- Housing for an oven's controls, on the left of its front, beside the door.
- Datum: cabinet's left side, front face and the bench (x right, y back, z up).
- Room: x from 0 to the door's edge at 148, z 26–746. Its front should be level with the door's, at y = −67.
- It is held by M4 screws from inside the cabinet at x = 14 and 131, z = 106 and 666.
- Display, put in from behind: case 124 × 74 mm, glass 102 × 67 mm, centred at x = 72.5, z = 572.
- USB socket: nose 19 × 11 mm at x = 65.5, z = 507.
- A bezel in front has 6 mm bosses at x = 15.5 and 129.5, z = 541 and 603, and at x = 50.5 and 80.5, z = 507.
- Switch housing, 44.8 × 54.8 mm, in the left side at y = −34, z = 112. Its switch carries 120 V mains.
- An earth lead from the cabinet ends on a 6.3 mm weld tab inside the right side, at y = −45, z = 175.
- 1,500 a year; no press for deep boxes.

This is a box 67 mm deep and 720 mm tall, and without a deep-drawing press it has to be folded. I use 1 mm DC01 steel, punched, bent and powder coated blue. It is 145 mm wide, which leaves 3 mm to the door.

Front, sides, top and bottom come from one sheet. At the back the sides turn inward by 22 mm. These returns stiffen the long edges, lie flat on the cabinet and hold the four clinch nuts, so no screw shows.

The returns stand only 101 mm apart, too close for the 124 mm display. At its height they are cut back to leave an opening 127 × 90 mm.

In the front, a 103 × 68 mm window takes the glass and a 20 × 12 mm one the USB socket, each with 0.5 mm round it. Six 6.5 mm holes pass the bezel's bosses. The switch housing fits a 45 × 55 mm window in the left side.

Painted faces and four screws are no reliable earth for a steel box with a mains switch in it. The 6.3 mm earth tab must be welded inside the right side before coating, and its blade masked. It is a bought part, which the model below doesn't show.

The model, in build123d:

```python
"""Column."""

from build123d import *

T = 1
CLINCH = {3: (4.2, 6.3, 1.5), 4: (5.4, 7.9, 2)}  # clinch nuts by thread: hole, body, height
HEIGHT = 720
FOOT = 26
COLUMN_W, FRONT_Y, RETURN = 145, -67, 22
BEZEL_Z = 553
SCREEN_UP = 19
USB_AT = (-7, -46)
SWITCH_Y = -34
SWITCH_Z = 112
WELL_W = 45
WELL_H = 55
RIGHT, LEFT, BACK, FRONT, UP, DOWN = (Vector(v) for v in [(1, 0, 0), (-1, 0, 0), (0, 1, 0), (0, -1, 0), (0, 0, 1), (0, 0, -1)])
CUT, PM = Mode.SUBTRACT, (-1, 1)


def at(way, x, y, z):
    """An upright place whose z axis points that way."""
    return Plane((x, y, z), x_dir=RIGHT if way.Z else UP.cross(way), z_dir=way).location


def grid(w, h):
    return [(i * w / 2, j * h / 2) for j in PM for i in PM]


COLUMN = at(FRONT, COLUMN_W / 2, FRONT_Y, FOOT + HEIGHT / 2)
COLUMN_SCREWS = [at(BACK, COLUMN_W / 2 + x, 0, FOOT + HEIGHT / 2 + z) for x, z in grid(COLUMN_W - 28, 560)]
BEZEL, SWITCH = at(FRONT, COLUMN_W / 2, FRONT_Y, BEZEL_Z), at(LEFT, 0, SWITCH_Y, SWITCH_Z)
SCREEN_BOSSES = [(x, SCREEN_UP + y) for x, y in grid(114, 62)]
USB_BOSSES = [(USB_AT[0] + s * 15, USB_AT[1]) for s in PM]


def block(low, high, mode=Mode.ADD):
    with Locations(low):
        Box(*(Vector(high) - Vector(low)), align=Align.MIN, mode=mode)


def holes(places, d, reach=4):
    with Locations(*places):
        Cylinder(d / 2, 2 * reach, mode=CUT)


def nut_holes(places, d=4):
    holes(places, CLINCH[d][0])


def pierce(place, sketch, reach=2):
    extrude(place * sketch, reach, both=True, mode=CUT)


def window(w, h, r=0):
    with BuildSketch() as opening:
        RectangleRounded(w, h, r) if r else Rectangle(w, h)
    return opening.sketch


def flange(start, end, way, height, t=T, past=0):
    """A wall bent that way at an inside radius of t. start to end is its outer corner, with the sheet on the left; its flat runs on past both ends."""
    along = Vector(end) - Vector(start)
    plane = Plane(start, x_dir=way.cross(along), z_dir=along)
    with BuildPart() as wall:
        with BuildSketch(plane):
            with Locations((2 * t, 2 * t)):
                Circle(2 * t)
                Circle(t, mode=CUT)
            Rectangle(2 * t, 2 * t, align=Align.MIN, mode=Mode.INTERSECT)
        extrude(amount=along.length)
        with Locations(plane):
            block((0, 2 * t, -past), (t, height, along.length + past))
    add(wall.part)


def tray(w, h, height, sides=0, ends=0, t=T, shut=False):
    """A sheet w x h with its outer face on z = 0 and walls toward -z. sides (left, right) and ends: 0 open, True a wall, else the width of its lip, + inward, - outward."""
    x, y = w / 2 - 2 * t * bool(sides), h / 2 - 2 * t * bool(ends)
    block((-x, -y, -t), (x, y, 0))
    for out, half, run, lip in [(s * RIGHT, w / 2, y, sides) for s in PM] + [(s * BACK, h / 2, x, ends) for s in PM]:
        along, corner = out.cross(UP), out * half
        if lip:
            flange(corner - along * run, corner + along * run, DOWN, height - 2 * t * (lip is not True), t, shut * (2 * t if out.X else t - 0.2))
        if lip is True or not lip:
            continue
        run -= ends if out.X and ends > 1 else 0
        corner += DOWN * height - out * t * (lip < 0)
        way = along * run * (1 if lip > 0 else -1)
        flange(corner - way, corner + way, -out if lip > 0 else out, abs(lip) + t * (lip < 0), t)


with BuildPart() as column:
    with Locations(COLUMN):
        tray(COLUMN_W, HEIGHT, -FRONT_Y, sides=RETURN, ends=True, shut=True)
    pierce(BEZEL * Pos(0, SCREEN_UP), window(103, 68))
    pierce(BEZEL * Pos(*USB_AT), window(20, 12))
    holes([BEZEL * Pos(*p) for p in SCREEN_BOSSES + USB_BOSSES], 6.5)
    pierce(SWITCH, window(WELL_W, WELL_H))
    pierce(BEZEL * Pos(0, SCREEN_UP, FRONT_Y), window(COLUMN_W - 18, 90))  # lets the display in
    nut_holes(COLUMN_SCREWS)

result = column.part
```
